Design the end wall of a steel busway tap-off box, 2,000 a year, indoors, IP20; it closes the gap between long walls whose inner faces are 307 mm apart, from a 1.5 mm floor with 1.5 inside bends up to a cover resting 136.5 above the floor's underside. Seen from outside, and measured from the centre line and that underside, it carries a brass switch hub with a 33.7 journal at 51 up, loaded with up to 620 N when someone yanks the handle against its stop, and the M6 pivot bolt of a cover hasp, 13 left and 98 up, pulled with 150 N. Behind it, 21.6 left and 117.6 up, the cover carries a 5 mm sprung bolt, which an electrician must be able to push back with a screwdriver from outside and hold back while the cover rises its first 16 mm.

This wall is also a bearing, so it is 2.5 mm DC01. The journal runs in a 34 mm hole with 0.3 clearance, and a yank presses it with 620 / (33.7 x 2.5) = 7.4 MPa.

At 2,000 a year it is laser-cut and folded. Flanges reaching 18 mm back from the outer face lie against the long walls, where they are welded. The lower corners are cut away up to 3 mm above the floor's underside, because the floor's bends would otherwise hold the wall off its seat. Powder coating follows welding, with the bearing masked.

The screwdriver opening is a 6 mm slot, open at the top edge. A closed hole would trap the blade as the cover rises, and the bolt would spring out again too early. From the bolt's height the slot leaves 19 mm of upward travel for the 16 needed.

The hasp's bolt has a 6.3 mm hole.

The part in OpenSCAD (millimetres):

```openscad
// Handle end.

$fn = 96;

SHEET = 1.5;
STRAP = 2.5;
BOX_W = 310;
BOX_H = 138;
WALL_H = BOX_H - SHEET;
END_FLANGE = 18;
HASP_W = 26;
HASP_AT = [-HASP_W / 2, 98];
AXIS_Z = 51;
HUB_D = 34;
RUNNING = 0.3;
CATCH_R = 70;
CATCH_ANGLE = 18;
TOOL_SLOT_W = 6;
CATCH_AT = [-CATCH_R * sin(CATCH_ANGLE), AXIS_Z + CATCH_R * cos(CATCH_ANGLE)];
eps = 0.01;

// Channel section of sheet t thick; the inside radius is one thickness.
module bent(width, flange, t) {
    module core()
        translate([2 * t, -width / 2 + 2 * t])
            square([flange, width - 4 * t]);

    intersection() {
        difference() {
            offset(r = 2 * t) core();
            offset(r = t) core();
        }
        translate([0, -width / 2 - 1])
            square([flange, width + 2]);
    }
}

module end_wall(t) {
    side = BOX_W / 2 - SHEET - t / 2;
    difference() {
        translate([0, 0, SHEET])
            linear_extrude(WALL_H - SHEET)
                bent(2 * side + t, END_FLANGE, t);
        for (y = [-side, side])  // clears the body's bends
            translate([-eps, y - 2 * t, 0])
                cube([END_FLANGE + 2 * eps, 4 * t, 2 * SHEET]);
    }
}

difference() {
    end_wall(STRAP);
    translate([-eps, 0, 0])
        rotate([90, 0, 90])
            linear_extrude(STRAP + 2 * eps) {
                translate([0, AXIS_Z])
                    circle(d = HUB_D);
                translate([-HASP_AT[0], HASP_AT[1]])
                    circle(d = 6 + RUNNING);
                // a screwdriver through this slot pushes the cover's bolt back at ON
                hull()
                    for (z = [CATCH_AT[1], 2 * WALL_H - CATCH_AT[1]])
                        translate([-CATCH_AT[0], z])
                            circle(d = TOOL_SLOT_W);
            }
}
```
